This part is the fixed core of a small outrunner motor on a racing drone. It holds the bearings and the wound stator and stands on the frame. Heights count from its foot.

The frame offers four M2 clearance holes on a 9 mm circle; the screws come from below and reach 2 mm above the foot. Two ball bearings, 1.5 x 4 x 2 mm, carry the shaft: one flush with the foot, the other with its top at 9.6 mm. A clip on the shaft, below the lower bearing, passes the thrust to it. The stator has a 5.04 mm bore, is glued on with epoxy and sits from 3.6 to 9.6 mm. Its winding begins 3.25 mm from the axis and hangs down to 2.65 mm. Around it spins a 14 mm ring whose lower edge is at 3.2 mm, with a magnet gap of only 0.15 mm. Three 0.5 mm winding ends come down 4.3 mm from the axis, midway between two screws.

It sees 41,000 rpm, 2 N of upward thrust and knocks of 20 N. We build 12,000 a year.

A 0.15 mm magnet gap leaves no room for misaligned bearings. I turn the part from 6061-T6 bar and bore both seats in the same chucking. Each seat is 3.99 mm for a 4 mm bearing, with a small lead-in and an undercut at the shoulder that clears the bearing's corner. The 3.4 mm bore between them leaves the shoulders. Thrust pushes the lower bearing up against its own.

The tube is 5 mm outside, which leaves about 0.5 mm of wall at the upper seat and 0.43 mm at its undercut. The lower seat lies in the foot, with at least 1.4 mm round it. A 6.2 mm step below the tube sets the stator's height at 3.6 mm.

The foot is milled to four lugs, each tapped M2 right through. They are 2.3 mm high: enough for the 2 mm of screw, 0.35 mm below the winding and 0.9 mm below the spinning ring. Between the lugs the foot draws in to a 7.8 mm waist, so the winding ends pass down outside it.

The part in build123d (millimetres):

```python
"""Motor base."""

import math
from build123d import *

UP = (Align.CENTER, Align.CENTER, Align.MIN)
M2 = 2.0
FOOT_PCD = 9
STATOR_H = 6
STATOR_Z = 3.6
STATOR_TOP = STATOR_Z + STATOR_H
YOKE_D = 6.2
LUG_D, LUG_H, BASE_WAIST_D = 3.6, 2.3, 7.8
BASE_D = FOOT_PCD + LUG_D
TUBE_D, TUBE_BORE, SEAT_LEAD = 5, 3.4, 0.12
BEARING_D = 4
BEARING_H = 2
SEAT_D = BEARING_D - 0.01  # N7
RELIEF_D, RELIEF_W = 4.15, 0.5  # undercut at each shoulder, for the bearing's sharp corner


def polar(r, angle):
    return r * math.cos(math.radians(angle)), r * math.sin(math.radians(angle))


FOOT_HOLES = [polar(FOOT_PCD / 2, 45 + 90 * k) for k in range(4)]


def turned(points):
    """A solid of revolution about z, from its (radius, height) outline."""
    with BuildPart(mode=Mode.PRIVATE) as part:
        with BuildSketch(Plane.XZ):
            Polygon(*points, align=None)
        revolve(axis=Axis.Z)
    return part.part


def base_outline():
    """Four lugs on a round waist."""
    with BuildSketch(mode=Mode.PRIVATE) as star:
        Circle(BASE_WAIST_D / 2)
        for angle in (45, -45):
            SlotOverall(BASE_D, LUG_D, rotation=angle)
        fillet(star.vertices().filter_by(lambda v: math.hypot(v.X, v.Y) < BASE_WAIST_D / 2 + 0.1 and min(abs(v.X), abs(v.Y)) > 0.1), LUG_D / 2)
    return star.sketch


seat, bore, lead = SEAT_D / 2, TUBE_BORE / 2, SEAT_LEAD
lower = [(seat + lead, 0), (seat, lead), (seat, BEARING_H - RELIEF_W), (RELIEF_D / 2, BEARING_H - RELIEF_W), (RELIEF_D / 2, BEARING_H), (bore, BEARING_H)]
bores = turned([(0, 0), *lower, *((r, STATOR_TOP - z) for r, z in reversed(lower)), (0, STATOR_TOP)])
star = base_outline()
with BuildPart() as base:
    extrude(star, amount=LUG_H)
    Cylinder(YOKE_D / 2, STATOR_Z, align=UP)
    Cylinder(TUBE_D / 2, STATOR_TOP, align=UP)
    chamfer(base.edges().group_by(Axis.Z)[-1], lead)
    add(bores, mode=Mode.SUBTRACT)
    with Locations(*FOOT_HOLES):
        Cylinder(M2 / 2, LUG_H, align=UP, mode=Mode.SUBTRACT)

result = base.part
```
